The hydraulic tank of a demolition robot, 510 × 224 mm in plan with 3 mm walls, needs a top that also carries its fittings. Positions are lengthways and sideways from the tank's centre. A return filter with a 90 mm body hangs in at (−30, 1), held by two M8 screws 63 mm to either side of it, which reach 10 mm below its flange. A breather with an M24 × 2 stud goes at (85, 26) and an oil sensor with an M16 × 1.5 stud at (165, −9). Three drain hoses with M16 × 1.5 studs go at (210, 66), (160, 66) and (110, 81). The studs are 10 to 12 mm long. The machine shakes hard and works in dust, so the tank must stay tight. 200 a year.

Six fittings need threads. Separate bosses would mean more pieces and more welds that could leak, so I make the plate thick enough to tap. At 9.53 mm it gives an M16 × 1.5 stud six turns and takes nearly the whole length of the filter's M8 screws.

The plate is S355, laser-cut, with the threaded holes then drilled in a jig. It measures 520 × 234 mm, 5 mm beyond the tank on every side, which leaves a ledge for one continuous fillet weld. A welded lid has no long gasket for the shaking to loosen. The price is that the filter's opening is the widest way in for cleaning.

That opening is 92 mm wide and clears the filter's body by 1 mm all round. The corners have an 8 mm radius.

CAD program (CadQuery, mm):

```python
"""Tank lid. The tank's centre lies at X -245, Y 224; X runs lengthways, and Z = 0 is the lid's underside."""

import cadquery as cq

T10 = 9.53
BIG_THREAD = 24
SMALL_THREAD = 16
TANK_X = (-500, 10)
TANK_Y = (112, 336)
FILTER_AT, FILTER_BOLTS, BREATHER_AT, GAUGE_AT = (-275, 225), 126, (-160, 250), (-80, 215)
DRAINS = ((-35, 290), (-85, 290), (-135, 305))  # from the cases of the pump, the slew motor and the track drives


def holes(diameter, points):
    """Cutters for holes right through the lid."""
    return cq.Workplane("XY").workplane(offset=-1).pushPoints(points).circle(diameter / 2).extrude(T10 + 2)


lid = (
    cq.Workplane("XY")
    .box(TANK_X[1] - TANK_X[0] + 10, TANK_Y[1] - TANK_Y[0] + 10, T10, centered=False)
    .translate((TANK_X[0] - 5, TANK_Y[0] - 5, 0))
    .edges("|Z")
    .fillet(8)
    .cut(holes(92, [FILTER_AT]))
    .cut(holes(8, [(FILTER_AT[0], FILTER_AT[1] + side * FILTER_BOLTS / 2) for side in (1, -1)]))
    .cut(holes(BIG_THREAD, [BREATHER_AT]))
    .cut(holes(SMALL_THREAD, [GAUGE_AT, *DRAINS]))
)

result = lid
```
